The filter bag of a pool robot is felt, 1.5 mm thick, and its hem is held in a channel round the bottom lid. We need the piece that holds it along one 252 mm side. The owner takes it out with wet fingers to wash the bag, then thumbs it back in.

Zero is the channel's floor, at the middle of that side. The channel is 4 mm wide and 260 mm long; its outer wall is 9.5 mm high, its inner one 11.5 mm, and the felt lies against the inner one. Through the floor, 3.5 mm thick, go two slots of 8.2 x 1.8 mm along the outer wall, at ±85 mm. Below the floor 8 mm is free; above the channel 60 mm is free.

When the bag is shaken out, 1 kg of wet debris hangs from the whole hem. Chlorinated water; two a robot, 40,000 a year.

A wedge strip as long as the side holds the felt everywhere, so no debris slips past between fixing points. TPU bends enough to be thumbed in bit by bit and survives years of this.

The strip is 256 mm long and 16 mm high. The felt leaves 2.5 mm of the channel free. Most of the strip is 2.4 to 2.6 mm thick, and two ribs along it reach 3 mm, so they press the felt from 1.5 to about 1 mm and bite.

Two tabs, 8 mm wide and 1.6 mm thick, go through the slots. Each is split by a 2 mm slit, so its halves close as its shoulders, 0.5 mm proud on each side, pass the floor. The shoulders are sloped at 45°: they click in, yet let go at a firm pull.

Over each tab stands a tongue, 20 mm wide, with a bead for wet fingers. It pulls straight in line with the tab. The back is flat, and the mould parts there.

The model, in build123d:

```python
"""Long bag clip. x points up from the channel's floor, y runs along the side, and z from the outer wall toward the felt."""

import math
from build123d import *

DRAFT = 1.0
CUT = Mode.SUBTRACT
LID_T = 3.5
HEM_Y = 126
LONG_CLIP_L = 2 * HEM_Y + 4
CLIP_H = 16
CLIP_TABS, TAB_W, TAB_T, TAB_BARB, TAB_SLIT, PULL_W, PULL_H = (-85, 85), 8, 1.6, 0.5, 2, 20, 16


def tan(degrees):
    return math.tan(math.radians(degrees))


def slab(w, l, r, z0, z1, draft=DRAFT, at=(0, 0), on=Plane.XY):
    """A block with corner radius r, w by l at z0 and narrowing by the draft toward z1."""
    def outline(z, less):
        wire = Wire.make_rect(w - 2 * less, l - 2 * less)
        return on * Pos(*at, z) * (wire.fillet_2d(r - less, wire.vertices()) if r else wire)

    return Solid.make_loft([outline(z0, 0), outline(z1, abs(z1 - z0) * tan(draft))], ruled=True)


length = LONG_CLIP_L

half, under = TAB_W / 2, -LID_T - 0.1
tab = [(0.5, half), (under, half), (under - TAB_BARB, half + TAB_BARB), (under - 1, half + TAB_BARB), (under - 3, half - 0.8)]
with BuildPart() as clip:
    with BuildSketch(Plane.XZ):
        Polygon((0, 0), (CLIP_H, 0), (CLIP_H, 2.4), (10, 2.4), (8, 3), (6.5, 2.6), (5, 2.6), (3.5, 3), (0, TAB_T), align=None)
    extrude(amount=length / 2, both=True)
    with BuildSketch():
        with Locations(*((0, y) for y in CLIP_TABS)):
            Polygon(*tab, *((x, -y) for x, y in tab[::-1]), align=None)
            Rectangle(8, TAB_SLIT, align=(Align.MAX, Align.CENTER), mode=CUT)
        with Locations(*((CLIP_H + PULL_H / 2 - 3, y) for y in CLIP_TABS)):
            RectangleRounded(PULL_H + 6, PULL_W, 5)
    extrude(amount=TAB_T, dir=(0, 0, 1))
    add([slab(2, PULL_W - 8, 0, TAB_T, 2.4, 10, at=(CLIP_H + PULL_H - 3, y)) for y in CLIP_TABS])  # a bead for the finger

result = clip.part
```
